This ring joins a hub motor to a solid rubber tyre on the robot's middle wheels. Work from the wheel's axis.

Inside, a magnet ring 131.94 mm across is bonded in; it has its own steel back. A motor cover closes each end with a spigot of 131.94 mm, 4 mm long, carrying an O-ring. The covers stand 40 mm apart, and six M4 screws on a 141 mm circle run through from one to the other. The tyre is stretched over a 150 mm seat between the covers' flanges. Along its bore it has six round ribs of 14 mm diameter, midway between the screws, standing 6 mm in from the seat.

Drive and brake reach 12 Nm, and the tyre must not creep when wet. The wheel carries up to 600 N. Keep it light. 1,000 a year.

The magnets bring their own steel, so the ring can be aluminium 6061-T6. It is turned to a 132 mm bore and 150 mm outside, 40 mm long, with 0.5 mm chamfers that lead in the O-rings.

Friction alone could let a wet tyre creep. Six round grooves, 14 mm across and 6 mm deep, are therefore milled right across the seat for the tyre's ribs. At 12 Nm each rib carries only 12 / 0.072 / 6 = 28 N. Under a groove 3 mm of wall remains, so the bore stays closed for the seals.

The wall is 9 mm thick because the screws pass through it. Most of that is not needed between them, so 36 holes of 5.5 mm run through on the screws' own circle, six between each two screws. They take out about 90 g and leave 1.75 mm inside and outside. The six screw holes are 4.5 mm.

The part in CadQuery (millimetres):

```python
"""Middle rim."""

import math
import cadquery as cq

MIDDLE = dict(bore=66, outside=75, half=20, screw_r=70.5, screws=6)
TYRE_KEY_D, TYRE_KEY_DEPTH = 14, 6  # round ribs in the tyre's bore lie in grooves across the rim, and carry drive and brake
CLEAR = {4: 4.5, 5: 5.5}


def polar(r, degrees):
    return r * math.cos(math.radians(degrees)), r * math.sin(math.radians(degrees))


def discs(holes, d):
    """Round cutters of diameter d across the whole rim."""
    return (
        cq.Workplane("XY", origin=(0, 0, -MIDDLE["half"]))
        .pushPoints(holes)
        .circle(d / 2)
        .extrude(2 * MIDDLE["half"])
    )


SPOKE_ANGLE = 360 / MIDDLE["screws"]

RIM_BORES = [(*polar(MIDDLE["screw_r"], 45 / MIDDLE["screws"] * k), CLEAR[5 if k % 8 else 4]) for k in range(8 * MIDDLE["screws"]) if k % 8 != 4]


def tyre_keys(seat):
    return [polar(seat - TYRE_KEY_DEPTH + TYRE_KEY_D / 2, SPOKE_ANGLE * (k + 0.5)) for k in range(MIDDLE["screws"])]


rim = (
    cq.Workplane("XY", origin=(0, 0, -MIDDLE["half"]))
    .circle(MIDDLE["outside"])
    .circle(MIDDLE["bore"])
    .extrude(2 * MIDDLE["half"])
    .faces("|Z")
    .edges()
    .chamfer(0.5)
)
for size in CLEAR.values():
    rim = rim.cut(discs([(x, y) for x, y, d in RIM_BORES if d == size], size))
rim = rim.cut(discs(tyre_keys(MIDDLE["outside"]), TYRE_KEY_D))

result = rim
```
